On one side of a ball launcher's nodding head we need a pivot bearing, and something there that tells the controller where the middle of the travel is. Make it one part.

Measure from the nodding axis: x forward, y down, z outward from the carrier arm it is fixed to. The arm is 3.6 mm thick, with a 9.1 mm hole on the axis and a pilot for a 2.9 mm screw at (4.2, -11); a wall stands at x 7.5. A fixed 6 mm steel pin passes through and ends at z 5.5. It must not work its way out, and it carries up to 50 N.

A reflective infrared sensor stands still at radius 42, 197° round from forward counting upward, and looks outward from about 1.4 mm below the arm's face level. The head swings to stops 26.5° either side of the middle. After switching on, the controller must know which way to turn. 10,000 a year.

To know which way to turn, the controller needs one signal over half the travel and the other over the rest. So the vane is a broad blade, not a narrow flag. One edge lies over the sensor at mid-travel, and the blade runs on for 31.5°, 5° past the stop. The edge marks home. The blade reaches radius 44.5, so it covers the sensor's spot at 42.

Natural acetal suits both jobs: it is pale enough to reflect, and it runs dry on a steel pin. 50 N over about 6 x 9 mm is under 1 MPa.

A 9 mm spigot fills the arm's hole. The bore through it is blind and ends 0.5 mm past the pin, which keeps the pin in. The plate is 3 mm thick, held by one screw, with its straight edge 0.1 mm from the carrier's wall. It is moulded flat, gated on the end of the bearing boss, clear of the seating face.

CAD program (CadQuery, mm):

```python
"""Pitch vane."""

from math import cos, radians, sin
import cadquery as cq

DRAFT = 1.0
CLEAR = 3.2
PITCH_STOP = 26.5
SEAT = 3
PIN = 6
PIN_L = 16
CHEEK_IN = 27.5
ARM_IN = 34.4
ARM_OUT = 38
BUSH = 9
ARM_SCREW = (4.2, 11)
WING_X = 7.5
WING_H = 14.3
PITCH_SENSOR_R = 42
PITCH_SENSOR_TURN = 197


def polar(r, angle):
    return r * cos(radians(angle)), r * sin(radians(angle))


def outline(points):
    """A flat face through the points; a third number rounds that corner."""
    corners = [p[:2] for p in points]
    sketch = cq.Sketch().polygon(corners + corners[:1])
    for p in points:
        if len(p) > 2:
            corner = cq.selectors.NearestToPointSelector((p[0], p[1], 0))
            sketch = sketch.reset().vertices(corner).fillet(p[2])
    return sketch.reset()


def turned(points):
    """A profile of (radius, height) turned about Z."""
    return cq.Workplane("XZ").polyline(points).close().revolve(360, (0, 0, 0), (0, 1, 0))


def pivot_bush():
    """The plain bearing: a spigot in the carrier arm, a boss, and a blind bore that keeps the pin in. Its z is outward from the arm."""
    mouth, end = ARM_IN - ARM_OUT, CHEEK_IN + PIN_L + 0.5 - ARM_OUT
    spigot = turned([(0, mouth), (BUSH / 2 - 0.3, mouth), (BUSH / 2, mouth + 0.8), (BUSH / 2, 0), (0, 0)])
    boss = cq.Workplane("XY", origin=(0, 0, SEAT)).circle(11 / 2).extrude(end + 1.8 - SEAT, taper=DRAFT)
    bore = turned([(0, mouth), (PIN / 2 + 0.4, mouth), (PIN / 2 + 0.14, mouth + 0.4), (PIN / 2 + 0.05, end), (0, end)])
    return spigot, boss, bore


home, r, span = -PITCH_SENSOR_TURN, PITCH_SENSOR_R + 2.5, PITCH_STOP + 5
spigot, boss, bore = pivot_bush()
screw = cq.Workplane("XY").center(ARM_SCREW[0], -ARM_SCREW[1]).circle(CLEAR / 2).extrude(SEAT)

plate = outline(
    [
        (WING_X - 0.1, 6),
        (-4, 7),
        polar(r - 12, home),
        (*polar(r, home), 1),
        (*polar(r + 0.3, home + span / 2), 9),
        (*polar(r, home + span), 2),
        (1, -WING_H - 0.5, 2),
        (WING_X - 0.1, -WING_H - 0.5),
    ]
)
vane = cq.Workplane("XY").placeSketch(plate).extrude(SEAT)
vane = vane.union(spigot).union(boss).cut(bore).cut(screw)

result = vane
```
